A user's thumb slides this catch to drop the dirt tray of a robot's mop for rinsing. The datum is the tip and underside of the tray's tongue, which is 5.2 mm wide and 2 mm thick. The catch runs outward in a channel about 5.7 mm wide at its floor, which lies 14.2 mm down. The channel ends 26.5 mm out. It is open at the top, 2 mm up, where the wall of the mop's housing reaches about 1.5 mm over part of one side and keeps the catch in. Its inner end wall is 2 mm out, with an opening for a bolt from 4.7 mm down upward. A window in the floor, from 11.7 to 25.3 mm out, lets the thumb in from below, and the floor is 1.8 mm thick. A coil spring 5 mm across, 9.6 mm down, pushes inward with 2 N at a length of 12.5 mm. The tray and its water weigh under 1 N, and it should click in when pushed up. Wet, dirty, 300,000 a year.

With so light a tray, feel and moulding decide more than strength, so I use ABS, in blue so that the user finds it.

The bolt reaches 2 mm under the tongue. A slide of 2.5 mm frees it with 0.5 mm to spare. Below its flat top the bolt has a ramp of about 55°, so the rising tongue pushes the catch back by itself, and the spring snaps it home.

The pad passes through the window and ends in a ridge 1 mm high at its inner edge. The thumb pushes outward against it, which is the way that opens. The spring sits in a notch 5.8 mm high and 9 mm deep, so it can't buckle.

The body is 5.2 mm thick, which would sink if solid. I hollow it from one side to a skin of 1.8 mm and walls of about 1.6 mm. The pad and the bolt, 4.1 and 4.5 mm high, would sink too if solid. So each has a groove 1.5 mm wide along its middle, from the same side and as deep as the hollow, which leaves walls of 1.3 to 1.5 mm above and below it, and 2.3 mm at the ridge. In the bolt the groove runs in from the hollow and ends in a slope 1.5 mm behind the ramp, or it would break through where the tongue slides. All its outer shape lies in one outline, so a simple two-part mould makes it.

The part in build123d (millimetres):

```python
"""Release catch. A thumb slides it outward against its spring, and the tray drops. The tray's tongue pushes it back by the bolt's ramp.

The origin is the robot's centre at floor level, with z up and outward along -x. The tongue's tip is at x = -112.2 and its underside at z = 24."""

from build123d import *

DRAFT = 1
MOP_RIGHT = -137.3
MOP_FRONT = 48
TRAY_TOP = 26
TRAY_FROM = -110
TRAY_LOW = 8
CATCH_PAD = (-135, -124)


def outline(points, r=0):
    if sum(a[0] * b[1] - b[0] * a[1] for a, b in zip(points, [*points[1:], points[0]])) < 0:
        points = points[::-1]
    with BuildSketch() as sketch:
        Polygon(*points, align=None)
        if r:
            fillet(sketch.vertices(), r)
    return sketch.sketch


def rect(u0, u1, v0, v1, r=0):
    return outline([(u0, v0), (u1, v0), (u1, v1), (u0, v1)], r)


PLANES = {"z": Plane.XY, "x": Plane.YZ, "y": Plane.XZ}  # sketches across x are (y, z), across y (x, z)


def prism(sketch, a, b, draft=DRAFT, axis="z"):
    """The sketch at level a, extruded to level b and narrowing toward it by the draft."""
    a, b = (-a, -b) if axis == "y" else (a, b)
    solids = []
    for face in [f for s in (sketch if isinstance(sketch, list) else [sketch]) for f in s.faces()]:
        solid = Solid.extrude(face, (0, 0, b - a))
        if draft:
            sides = [f for f in solid.faces() if abs(f.normal_at().Z) < 0.5]
            solid = solid.draft(sides, Plane((0, 0, 0), z_dir=(0, 0, b - a)), draft)
        solids.append(solid.moved(PLANES[axis].offset(a).location))
    return solids[0] if len(solids) == 1 else Compound(solids)


def put(shapes, mode=Mode.ADD):
    add([s for shape in (shapes if isinstance(shapes, list) else [shapes]) for s in shape.solids()], mode=mode)


def cut(shapes):
    put(shapes, Mode.SUBTRACT)


def pad(sketch, a, b, draft=DRAFT, axis="z"):
    put(prism(sketch, a, b, draft, axis))


def pocket(sketch, a, b, draft=DRAFT, axis="z"):
    cut(prism(sketch, a, b, draft, axis))


TRAY_TONGUE = TRAY_TOP - 2
CAP_FACE = MOP_RIGHT - 2.6
HOLDER, HOLDER_WALL = (CAP_FACE - 0.6, TRAY_FROM - 0.2, MOP_FRONT, 57.6), 1.8
CATCH_Y, CATCH_STOP, BOLT_LOW = (HOLDER[2] + HOLDER_WALL + 0.4, HOLDER[3] - HOLDER_WALL - 0.4), TRAY_FROM - 4.4, 19.5
CATCH_SPRING_ENDS = [(x, sum(CATCH_Y) / 2, 14.4) for x in (HOLDER[0] + HOLDER_WALL + 0.15, -126)]

(x0, x1), (_, (seat, _, z)), floor, top = CATCH_PAD, CATCH_SPRING_ENDS, TRAY_LOW + HOLDER_WALL + 0.1, TRAY_TOP - 0.2
pad_face = [(x0, TRAY_LOW - 0.6), (x1 - 2.6, TRAY_LOW - 0.6), (x1 - 1.8, TRAY_LOW - 1.6), (x1, TRAY_LOW - 1.6)]
bolt = [(CATCH_STOP, BOLT_LOW), (TRAY_FROM - 2.8, BOLT_LOW), (TRAY_FROM - 0.2, TRAY_TONGUE - 0.7), (TRAY_FROM - 0.2, TRAY_TONGUE - 0.05), (CATCH_STOP, TRAY_TONGUE - 0.05)]
nest = [(x0, z + 2.9), (seat, z + 2.9), (seat, z - 2.9), (x0, z - 2.9)]
pad_groove = rect(x0 + 1.6, x1 - 1.6, TRAY_LOW + 0.7, TRAY_LOW + 2.2)
bolt_groove = outline([(CATCH_STOP - 2, BOLT_LOW + 1.5), (TRAY_FROM - 3.6, BOLT_LOW + 1.5), (TRAY_FROM - 2.6, BOLT_LOW + 3), (CATCH_STOP - 2, BOLT_LOW + 3)])  # from the hollow to 1.5 behind the ramp
with BuildPart() as part:
    pad(outline([*pad_face, (x1, floor), (CATCH_STOP, floor), *bolt, (CATCH_STOP, top), (x0, top), *nest]), *CATCH_Y, 0.6, "y")
    pocket(rect(x0 + 1.6, CATCH_STOP - 1.6, z + 4.5, top - 1.6) + rect(seat + 1.6, CATCH_STOP - 1.6, floor + 1.6, z + 5), CATCH_Y[1], CATCH_Y[0] + 1.8, DRAFT, "y")
    pocket([pad_groove, bolt_groove], CATCH_Y[1], CATCH_Y[0] + 1.8, DRAFT, "y")  # against sink marks

result = part.part
```
